A pinion is pulled up against its shaft's shoulder by one M8 screw in the end of the shaft. This part passes the screw's force to the pinion.

It has to:
- sit in a recess 30 across and 10 deep in the pinion's foot, around a 22 mm bore
- leave room for the screw's button head, 14 across and 4.4 high, inside that recess
- span the shaft's end, which stops 0.5 short of the recess floor
- carry a clamping force of 5 kN, against an axial tooth force of 550 N
- survive in a greasy, dusty channel

Need: 300 a year.

It is a disc with a hole, so a laser cuts it from S355 plate; it is then tumbled and blackened. The diameter of 28 leaves 1 mm all round in the recess and gives a 3 mm wide ring of contact outside the 22 mm bore.

The thickness is a balance. The screw pulls near the middle and the pinion supports the rim, so the disc bends like a small plate. With 5 kN and a lever of about 6.7 mm the moment across a diameter is 5,000 × 6.7 / π, near 10.7 N·m. The section there is 19 × 4 mm, or 51 mm³, which gives about 210 MPa, under the 355 of the steel. At 3 mm it would be about 375 MPa and dish. With the head, 4 mm takes 8.4 of the 10 mm depth. The hole is 9, the normal clearance for M8.

The part in build123d (millimetres):

```python
"""End washer."""

from build123d import *

UP = (Align.CENTER, Align.CENTER, Align.MIN)
CLEARANCE = {3: 3.4, 4: 4.5, 5: 5.5, 6: 6.6, 8: 9}  # ISO 273, medium
END_WASHER_D, END_WASHER_T = 28, 4

with BuildPart() as washer:
    Cylinder(END_WASHER_D / 2, END_WASHER_T, align=UP)
    Hole(CLEARANCE[8] / 2)

result = washer.part
```
